Each of a robot's three batteries needs a bar across its top to keep it in its tray. That is 75 bars a year.

Datum: the middle of the bar's place on the battery's top face, 4 mm outboard of the battery's centre.

- The battery is 165 mm wide along the bar and weighs 12 kg.
- An M6 threaded rod rises at 94 mm to each side and ends 14 mm above the battery. Nuts on the rods pull the bar down.
- The terminals lie about 80 mm inboard.
- Power leads cross 30 mm above the battery.

Jolts at cable strips can lift the battery with its own weight, 120 N. One person changes batteries with a socket spanner, so the bar must lift off by hand. Some acid mist is possible.

120 N in the middle of a 188 mm span bends the bar with 5.6 N m. A flat strip 24 × 2 mm would see 350 MPa and stay bent. With its long edges folded up 12 mm, the same 2 mm sheet sees about 41 MPa.

So the bar is a channel, 24 mm wide and 202 mm long, laser-cut from S235 and folded on the brake. The flanges point up. The smooth side lies on the battery, and the height stays well below the leads.

Two 6.6 mm holes at 94 mm slip over the rods, each centred 7 mm from the bar's end. Between the bends there is 16 mm of flat, enough for an M6 nut 10 mm across flats.

Tumbling rounds the edges that hands and battery touch. Powder coating keeps acid mist off the steel.

The model, in build123d:

```python
"""Hold-down."""

import math
from typing import NamedTuple
from build123d import *

SHEET = 2
TIE_Y = 94
HIGH = (Align.CENTER, Align.CENTER, Align.MAX)


def polar(r, degrees):
    return r * math.cos(math.radians(degrees)), r * math.sin(math.radians(degrees))


def on(spots, z=0):
    return [Pos(x, y, z) for x, y in spots]


THREAD_PITCH = {3: 0.5, 4: 0.7, 5: 0.8, 6: 1, 8: 1.25, 12: 1.5}  # M12 is a fine thread here, the others are coarse
TAP_DRILL = {3: 2.5, 4: 3.3, 5: 4.2, 6: 5, 8: 6.8, 12: 10.5}
CLEAR = {3: 3.4, 4: 4.5, 5: 5.5, 6: 6.6, 8: 9}


class Holes(NamedTuple):
    """Equal holes. Each place is a mouth, with its z pointing out of the metal."""
    d: float
    places: list
    depth: float
    tapped: bool = False
    blind: bool = False
    sink: float = 0
    reamed: bool = False

    @property
    def drill_d(self):
        return TAP_DRILL[self.d] if self.tapped else self.d - 0.2 * self.reamed

    @property
    def drill_depth(self):
        return self.depth + self.blind * (math.ceil(3 * THREAD_PITCH[self.d]) if self.tapped else 1)


def drill(sets):
    for holes in sets:
        with Locations(*holes.places):
            Cylinder(holes.d / 2, holes.depth, align=HIGH, mode=Mode.SUBTRACT)
            if holes.blind:
                Cylinder(holes.drill_d / 2, holes.drill_depth, align=HIGH, mode=Mode.SUBTRACT)
                with Locations((0, 0, -holes.drill_depth)):
                    Cone(0, holes.drill_d / 2, 0.3 * holes.drill_d, align=HIGH, mode=Mode.SUBTRACT)
            if holes.sink:
                Cone(holes.d / 2, holes.sink / 2, (holes.sink - holes.d) / 2, align=HIGH, mode=Mode.SUBTRACT)


class Folded(NamedTuple):
    """A base on z = 0 with flanges {side in degrees: height}; a negative height folds down. Sizes are outside; the inside radius is so many thicknesses."""
    length: float
    width: float
    t: float
    flanges: dict
    radius: float = 1

    @property
    def bend(self):
        return self.t * (1 + self.radius)

    def reach(self, side):
        return (self.length if side % 180 == 0 else self.width) / 2

    def flat(self, side):
        return self.reach(side) - self.bend * (side % 360 in self.flanges)


def flange_section(sheet, side):
    t, r, x, height = sheet.t, sheet.bend, sheet.flat(side), sheet.flanges[side]
    up = (lambda z: z) if height > 0 else (lambda z: t - z)
    way = math.copysign(1, height)
    with BuildSketch(Plane.XZ.offset(-sheet.flat(side + 90))) as section:
        with BuildLine():
            RadiusArc((x, up(0)), (x + r, up(r)), -way * r)
            Polyline((x + r, up(r)), (x + r, up(abs(height))), (x + r - t, up(abs(height))), (x + r - t, up(r)))
            RadiusArc((x + r - t, up(r)), (x, up(t)), way * (r - t))
            Line((x, up(t)), (x, up(0)))
        make_face()
    return section.sketch.rotate(Axis.Z, side)


def fold(sheet):
    with Locations((-sheet.flat(180), -sheet.flat(270))):
        Box(sheet.flat(0) + sheet.flat(180), sheet.flat(90) + sheet.flat(270), sheet.t, align=Align.MIN)
    for side in sheet.flanges:
        extrude(flange_section(sheet, side), sheet.flat(side + 90) + sheet.flat(side - 90), dir=(*polar(1, side - 90), 0))


HOLD_DOWN = Folded(24, 2 * TIE_Y + 14, SHEET, {0: 12, 180: 12})
HOLD_DOWN_HOLES = [Holes(CLEAR[6], on([(0, -TIE_Y), (0, TIE_Y)], SHEET), SHEET)]
sheet = HOLD_DOWN
holes = HOLD_DOWN_HOLES

with BuildPart() as piece:
    fold(sheet)
    drill(holes)

result = piece.part
```
